A robot builder presses this pinion onto his motor, then pushes both into our sealed reducer. It must come out again the same way without letting grease along the shaft.

Zero is its motor end. The shaft is 6 mm k5 with a 2 x 2 key standing 0.8 proud, and ends at 5.6. Three planets of 37 teeth, module 0.5, 20 degrees, on a 15.75 mm radius, run from 3.4 to 6.4. A slower part may be met at 6.7.

From 0 to 3.1 the pinion carries a hard sleeve, 11.5 mm bore and 15 outside, which is the track of a lip seal. The seal stays in the reducer, so everything ahead of the sleeve has to pass its lip.

Torque reaches 1.4 N m at up to 4,000 rpm, with no bearing but the motor's. Quantity: 500 a year.

The 15.75 mm centres give 26 teeth, 14 mm over the tips, which slip through a 15 mm lip.

The sleeve is wider than the teeth, so it can't be part of the blank: the hob would cut into it. The hub is 11.52 mm, just under the 11.75 mm tooth roots; the hob runs off over it, and the sleeve is pressed on afterwards.

I use 16MnCr5, case hardened, with hub and bore ground. The bore is 0.012 mm tight on the shaft, good for an estimated 2 N m by friction, and the key backs it.

To hold the grease, the bore is blind. The pinion is 6.4 mm long, so 0.8 mm of floor remains over the shaft's end, and 0.6 where the drill went deeper. That drill has to be flat-ended: an ordinary 140-degree point is 1 mm high at 5.5 mm across, and would pierce the floor. Key broach and grinding wheel need somewhere to stop, so a relief 8.4 mm across and 1 wide lies under the floor, with 1.7 mm of steel between it and the tooth roots.

The model, in CadQuery:

```python
"""Input sun."""

import math
import cadquery as cq

MODULE = 0.5
PRESSURE_ANGLE = 20
SUN_TEETH = 26
BACKLASH = 0.025  # off every tooth of the suns, the rings and the first planets
SECOND_WIDTH = 7
SUN_TIP_D = MODULE * (SUN_TEETH + 2)
EDGE = 0.3  # lead-in and broken edge
SLEEVE_PRESS = 0.02
SHAFT_PRESS = 0.012  # the input sun's bore N6 on a motor shaft k5: 2 N m by friction at the least
OUTPUT_BEARING = (45, 55, 6, 48.7, 53, 2.5, 32)  # 6709-2RS; two, back to back, on either side of the second stage
PLANET_BEARING = (4, 10, 3, 6, 8, 1.6, 7)  # MR104, open
BEARING_W = OUTPUT_BEARING[2]
FIRST_WIDTH = PLANET_BEARING[2]  # the first planets are as wide as their bearings
HOUSING_H = 30.5
BEARING_SUNK = 1.5
WASHER_T = 0.2
SHIM_T = 0.5
END_FLOAT = 0.1  # of a second planet, whose faces are ground
FIRST_ROOM = FIRST_WIDTH + SHIM_T
SECOND_ROOM = SECOND_WIDTH + 2 * WASHER_T + END_FLOAT
PLATE_T = 2.7
PRELOAD_SHIM_T = 0.5  # picked from 0.1 to 0.5, in steps of 0.01, to suit the measured pair of bearings; end play and narrow rings take a thinner one
CARRIER_GAP = 0.4
SUN_FLOAT = 0.3  # between the input sun and the second sun's pad
CARRIER_T = 3
PAD_H = 0.2
SHAFT_D, SHAFT_KEY_W, SHAFT_KEY_TOP = 6, 2, 4  # a motor shaft of 6 k5 with a key 2 x 2, DIN 6885; it ends 7.6 above the motor's flange
SUN_FLOOR, SUN_RELIEF_D, SUN_RELIEF_W = 0.8, 8.4, 1  # the bore is blind, so that no grease passes; broach and wheel run out in the relief
SUN_DRILL_D, SUN_DRILL_PAST = 5.5, 0.2  # the drill goes past the relief, so that the grooving tool clears the floor
SUN_SUNK, HUB_D = 2, 11.5
PLANET_GAP = 0.3
Z_OUTPUT = HOUSING_H - BEARING_SUNK - BEARING_W
Z_POST = Z_OUTPUT - SECOND_ROOM
Z_PLATE = Z_POST - PRELOAD_SHIM_T - PLATE_T
Z_CARRIER = Z_PLATE - CARRIER_GAP - CARRIER_T
Z_TEETH = Z_CARRIER - FIRST_ROOM
INPUT_SUN_L = Z_CARRIER - PAD_H - SUN_FLOAT - SUN_SUNK
HUB_L = Z_TEETH - PLANET_GAP - SUN_SUNK


def polar(radius, angle):
    return (radius * math.cos(math.radians(angle)), radius * math.sin(math.radians(angle)))


def involute_outline(teeth, thicker, tip_d, root_d):
    """Involute spur teeth with round roots, one tooth centred on +x. thicker is added to each tooth at the pitch circle."""
    pitch = MODULE * teeth / 2
    base = pitch * math.cos(math.radians(PRESSURE_ANGLE))
    tip, root = tip_d / 2, root_d / 2
    foot = max(base, pitch - MODULE, root)

    def involute(radius):
        angle = math.acos(min(base / radius, 1))
        return math.tan(angle) - angle

    def half_angle(radius):
        return math.degrees((math.pi * MODULE / 2 + thicker) / (2 * pitch) + involute(pitch) - involute(radius))

    middle = 0.6 * foot + 0.4 * tip  # one arc follows the involute within 0.006
    step = 360 / teeth
    outline = cq.Workplane("XY").moveTo(*polar(foot, -half_angle(foot)))
    for k in range(teeth):
        a = k * step
        outline = (
            outline
            .threePointArc(polar(middle, a - half_angle(middle)), polar(tip, a - half_angle(tip)))
            .threePointArc(polar(tip, a), polar(tip, a + half_angle(tip)))
            .threePointArc(polar(middle, a + half_angle(middle)), polar(foot, a + half_angle(foot)))
            .threePointArc(polar(root, a + step / 2), polar(foot, a + step - half_angle(foot)))
        )
    return outline.close()


def gear_outline(teeth, backlash=BACKLASH):
    return involute_outline(teeth, -backlash, MODULE * (teeth + 2), MODULE * (teeth - 2.5))


tip_d, hub_d, bore = SUN_TIP_D, HUB_D + SLEEVE_PRESS, SHAFT_D - SHAFT_PRESS
floor = INPUT_SUN_L - SUN_FLOOR
half_section = [
    (bore / 2, EDGE), (bore / 2 + EDGE, 0),
    (hub_d / 2 - EDGE, 0), (hub_d / 2, EDGE),
    (hub_d / 2, HUB_L),
    (tip_d / 2 - EDGE, HUB_L), (tip_d / 2, HUB_L + EDGE),
    (tip_d / 2, INPUT_SUN_L - EDGE), (tip_d / 2 - EDGE, INPUT_SUN_L),
    (0, INPUT_SUN_L),
    (0, floor + SUN_DRILL_PAST), (SUN_DRILL_D / 2, floor + SUN_DRILL_PAST), (SUN_DRILL_D / 2, floor),
    (SUN_RELIEF_D / 2, floor), (SUN_RELIEF_D / 2, floor - SUN_RELIEF_W), (bore / 2, floor - SUN_RELIEF_W),
]
keyway = cq.Workplane("XY").box(
    SHAFT_KEY_TOP, SHAFT_KEY_W, floor - SUN_RELIEF_W / 2, centered=(False, True, False))

result = (
    cq.Workplane("XZ")
    .polyline(half_section).close()
    .revolve(360, (0, 0, 0), (0, 1, 0))
    .intersect(gear_outline(SUN_TEETH).extrude(INPUT_SUN_L))
    .cut(keyway)
)
```
